Three decks of 1.5 mm sheet steel in a furnace stand each need two stiffeners underneath, running lengthwise 145 mm either side of the deck's middle, which makes 240 a year. Rims round the decks leave at least 593 mm of length and 28.5 mm of height below the sheet. One stiffener may have to carry a vacuum pump's 250 N alone at its mid-length, and on the top deck furnace feet of 66 mm diameter press with up to 200 N each, 258 mm either side of mid-length and 10 mm off the stiffener's centre line.

A hat section gives a thin deck depth with little metal. Its two laps stand out 13.5 mm from the webs, with 12 mm of flat against the deck for spot welds, and the deck closes it to a box.

I laser-cut it from 1.5 mm DC01, the deck's own thickness and steel, and fold it four times. It is 16 mm high. The pump's 250 N x 586 mm / 4 = 37 N m, over about 680 mm³ for the hat alone, makes some 54 MPa. By FL³/48EI it sags about 0.8 mm.

The hat is 39 mm wide over its webs. A furnace foot, though 10 mm off centre, still covers both webs, so its load isn't left to the sheet alone.

The length of 586 mm reaches 293 mm from the middle, just past the feet's outer edges at 291 mm. It leaves at least 3.5 mm to the rim at each end.

CAD program (build123d, mm):

```python
"""Stand rib, drawn upside down: its laps' faces at z = 0 lie against the deck's underside."""

from build123d import *

ADD = Mode.ADD


def pm(size, middle=0):
    return middle - size, middle + size


SHEET = 1.5
RIB_W = 36
RIB_H = 16
RIB_LAP = 15
STAND_RIB_L = 586
PLANES = {"X": Plane.YZ, "Y": Plane.XZ, "Z": Plane.XY}


def plane_of(axis):
    return PLANES[axis] if isinstance(axis, str) else Plane(axis)


def outline(corners):
    """A polygon; a third number rounds that corner, or chamfers it if negative."""
    with BuildSketch() as sketch:
        Polygon(*[corner[:2] for corner in corners], align=None)
        for x, y, size in (corner for corner in corners if len(corner) == 3):
            (fillet if size > 0 else chamfer)(sketch.vertices().sort_by_distance((x, y, 0))[0], abs(size))
    return sketch.sketch


def pad(sketch, start, end, axis="Z", mode=ADD):
    plane = plane_of(axis)
    low = -max(start, end) if plane is PLANES["Y"] else min(start, end)
    extrude(plane.offset(low) * sketch, abs(end - start), dir=plane.z_dir, mode=mode)


def prism(corners, start, end, axis="Z", mode=ADD):
    pad(outline(corners), start, end, axis, mode)


def folded(line, t, start, end, axis="Z"):
    """Sheet folded along a line, with the metal on its left and an inside radius of one thickness."""
    points = [Vector(*point) for point in line]
    ways = [(b - a).normalized() for a, b in zip(points, points[1:])]
    lefts = [Vector(-way.Y, way.X) for way in ways]
    near, far = [], []
    for point, before, after in zip(points, lefts[:1] + lefts, lefts + lefts[-1:]):
        across, turn = point + (before + after) * (t / (1 + before.dot(after))), before.cross(after).Z
        radii = ((), ()) if abs(turn) < 1e-9 else ((2 * t,), (t,)) if turn > 0 else ((t,), (2 * t,))
        near.append((point.X, point.Y, *radii[0]))
        far.append((across.X, across.Y, *radii[1]))
    prism(near + far[::-1], start, end, axis)


def hat(width, height, lap, t, length):
    """A hat section along X that stands on its two laps."""
    half, crown = width / 2, height - t
    folded([(-half - lap, 0), (-half, 0), (-half, crown), (half, crown), (half, 0), (half + lap, 0)], t, *pm(length / 2), "X")


length = STAND_RIB_L

with BuildPart() as rib:
    hat(RIB_W, RIB_H, RIB_LAP, SHEET, length)

result = rib.part
```
